This is the middle section of a three-part telescopic shaft that turns a robot's tool with up to 36 N m. The shaft leans between two universal joints that bend up to 45°, so the torque in the shaft itself reaches 36 N m / cos 45° = 51 N m. Heights are from this section's lower end. A piston ring with a 24.1 mm bore is bonded on from 8 to 17 mm, and a sleeve with a 24.1 mm socket, 16 mm deep, takes the top end at 356 mm. Between them a laminate guide, 36 mm long with a square opening of 24.06 mm and room for 28 mm across its corners, slides dry and takes the torque. Inside, a 20.7 mm piston on a 16 mm shaft runs up and down, and the air it moves needs a way out at the top. Sixty a year are built, for a dry hall.

The tube must slide outside, clear a piston inside and carry torque, all in a thin wall. Drawn 6061 tube of 28 mm outside and 21 mm bore is close to the shape already. The ends are turned and the flats milled.

Four flats, 24 mm across, run the whole way between the two end fittings and carry the torque into the guide. The wall is 1.5 mm at their middle. Hard anodising, 25 µm, gives the flats a surface that the laminate can slide on without grease.

Both ends are turned to 24 mm, flush with the flats, so the guide slips on before the piston ring is bonded. The upper end is the weakest section: 51 N m × 12 mm / 13,480 mm⁴ = 45 MPa of shear. The upper bond carries about 3.8 MPa.

A 4 mm cross hole, 8 mm below the top, lets the air out. A pin through it also sets the sleeve's angle while the adhesive cures.

CAD program (build123d, mm):

```python
"""Middle tube. z from the centre of the universal joint below it, with the shaft shut; the tube's lower end, from which the brief measures, is at z = 41."""

from types import SimpleNamespace as Sizes
from build123d import *

LEAD = 0.5  # lead-in of bores and spigots
YOKE_L = 34
SHAFT_SHORTEST = 507  # with both stages shut; as drawn, the middle tube is right in
PAD_T = 12
PAD_ROOM = 14
PLUG_FLANGE = 2
PLUG_L = 12
SPLINE = Sizes(shaft=16, groove=3, nut=31, length=50, keyway=(4, 2, 20))  # ball spline 16
MIDDLE_D, MIDDLE_BORE, MIDDLE_FLATS, MIDDLE_START = 28, 21, 24, 41  # four flats carry the torque; both ends are turned down to them
SLEEVE_LAP = 16
DRAG_L = 9
DRAG_GAP = 1
SPLINE_TOP = SHAFT_SHORTEST - YOKE_L - PAD_T
NUT_END = SPLINE_TOP - SPLINE.length
MIDDLE_END = NUT_END - PAD_ROOM
GUIDE_TOP, OUTER_START = MIDDLE_END - SLEEVE_LAP, YOKE_L + PLUG_FLANGE
PLUG_END = OUTER_START + PLUG_L
DRAG_TOP = PLUG_END + DRAG_GAP + DRAG_L


def half_section(*points):
    """Radii and heights of a turned shape."""
    with BuildSketch(Plane.XZ) as section:
        Polygon(*points, align=None)
    return section.sketch


def stepped(*steps):
    """The outline (r, z) of a row of diameters, each (d, from, to)."""
    return [point for d, start, end in steps for point in ((d / 2, start), (d / 2, end))]


ALONG_Y = Rot(-90, 0, 0)
VENT_D, VENT_AT = 4, MIDDLE_END - SLEEVE_LAP / 2  # the shaft breathes through sleeve and tube; a pin in this hole clocks the two for bonding

end, bore = MIDDLE_FLATS / 2, MIDDLE_BORE / 2
with BuildPart() as tube:
    revolve(half_section((bore, MIDDLE_START), (end - LEAD, MIDDLE_START),
                         *stepped((MIDDLE_FLATS, MIDDLE_START + LEAD, DRAG_TOP), (MIDDLE_D, DRAG_TOP, GUIDE_TOP), (MIDDLE_FLATS, GUIDE_TOP, MIDDLE_END - LEAD)),
                         (end - LEAD, MIDDLE_END), (bore, MIDDLE_END)), Axis.Z)
    with BuildSketch(Plane.XY.offset(DRAG_TOP)):
        with PolarLocations(end, 4):
            Rectangle(MIDDLE_D, MIDDLE_D, align=(Align.MIN, Align.CENTER))
    extrude(amount=GUIDE_TOP - DRAG_TOP, mode=Mode.SUBTRACT)
    with Locations(Pos(0, 0, VENT_AT) * ALONG_Y):
        Hole(VENT_D / 2)

result = tube.part
```
